A quadcopter's battery rides on its roof, which also closes the body over camera, boards and aerial. Dimensions in mm from the centre between the rotors, nose toward -y, mirrored left and right.

- Eight posts with M3 threads: (14.5, -76), (14.5, -4), (15, 62), (11.5, 106).
- The pack is centred on y = -21 and loads the roof with up to 19 N.
- Camera mounts below have a 2.7 mm peg at (14.5, -65.5) and take a 2.2 mm screw at (13.5, -48).
- The camera pivots at y = -61.5, 18.6 below the roof's underside. Its lens is 16.5 across, reaches 22 ahead of the pivot and must tilt 40 degrees up.
- A battery plug, 16.3 by 8.5, is passed through near y = 84.
- The aerial's 9.5 mm boot crosses the roof at y = 113.5, leaning back 53 degrees.
- The rear propellers sweep to 26.5 from the centreline.
- 2,000 a year.

At 40 degrees the lens's rim stands 20 mm above its pivot, higher than the roof's underside. The nose therefore has a notch that runs back to y = -68.5. A second notch at the tail, 10.4 mm wide, lets the aerial's boot through.

The stock is 2.5 mm carbon-epoxy plate, booked under phenolic laminate and routed. Taken as a point load halfway between posts 72 mm apart, 19 N makes 342 N mm. Across the 24 mm of material left there, that is about 14 MPa, so the plate can afford nine windows. The rearmost, 21 by 26.5 mm, passes the battery plug.

The edge swells round the screws and draws in between them. At its widest it is 19.8 mm from the centreline, clear of the propellers. The peg holes are 3 mm, for easy location, and the screw holes 2.4 mm.

CAD program (CadQuery, mm):

```python
"""Top plate."""

import cadquery as cq

PLATE_T = 2.5
M3_CLEAR = 3.2
NOSE_POST, FRONT_POST, REAR_POST, TAIL_POST = (14.5, -76), (14.5, -4), (15, 62), (11.5, 106)
CHEEK_PEG, CHEEK_SCREW = (14.5, -65.5), (13.5, -48)
CHEEK_PEG_HOLE, CHEEK_SCREW_HOLE = 3, 2.4
TOP_EDGE = [(0, -64.5, 8), (8.5, -74, 6), (10.5, -81.5, 4), (19.5, -81.5, 4.8), (19.5, -64, 5), (17, -59.5, 5), (17, -12, 10), (18.6, -4, 10),
            (17.2, 3, 10), (18.6, 32, 150), (17.2, 53, 8), (19.8, 58, 5), (19.8, 66, 3.5), (15, 69, 3), (16.3, 97, 40), (15.5, 112, 4.5), (5.2, 114, 2), (5.2, 101, 5)]
TOP_SIDE_WINDOWS = [[(10.3, -62.5, 1.1), (10.3, -46, 1.1), (5, -57, 1.5)], [(10.3, -36, 1.1), (10.3, -10.5, 1.1), (4, -23, 1.5)]]
TOP_MID_WINDOWS = [[(0, -52.5, 1.2), (5.6, -41, 1.5), (0, -29.5, 1.2)], [(0, -18, 1.2), (6.6, -5.5, 1.5), (0, 6.5, 1.2)],
                   [(2.5, 13.5, 2), (10.2, -1, 1.1), (10.2, 23.5, 3), (0, 31, 9)], [(4.5, 38.5, 4), (10.4, 31.5, 1.1), (10.4, 49.5, 1.2), (0, 48, 20)],
                   [(10.5, 66, 2), (10.5, 92.5, 3)]]


def both(*places):
    return [(side * x, y) for x, y in places for side in (1, -1)]


def mirrored(half):
    """A symmetric outline from its corners on the +x side."""
    return half + [(-x, y, r) for x, y, r in reversed(half) if x]


def rounded(corners):
    """A face through corners (x, y, radius)."""
    face = cq.Sketch().polygon([c[:2] for c in corners + corners[:1]])
    for x, y, r in corners:
        if r:
            face.reset().vertices(cq.selectors.NearestToPointSelector((x, y, 0))).fillet(r)
    return face.reset()


TOP_HOLES = {M3_CLEAR: both(NOSE_POST, FRONT_POST, REAR_POST, TAIL_POST), CHEEK_PEG_HOLE: both(CHEEK_PEG), CHEEK_SCREW_HOLE: both(CHEEK_SCREW)}

plate = cq.Workplane("XY").placeSketch(rounded(mirrored(TOP_EDGE))).extrude(PLATE_T)
for window in TOP_MID_WINDOWS:
    plate = plate.cut(cq.Workplane("XY").placeSketch(rounded(mirrored(window))).extrude(PLATE_T))
for window in TOP_SIDE_WINDOWS:
    for side in (1, -1):
        corners = [(side * x, y, r) for x, y, r in window]
        plate = plate.cut(cq.Workplane("XY").placeSketch(rounded(corners)).extrude(PLATE_T))
for d, places in TOP_HOLES.items():
    plate = plate.cut(cq.Workplane("XY").pushPoints(places).circle(d / 2).extrude(PLATE_T))

result = plate
```
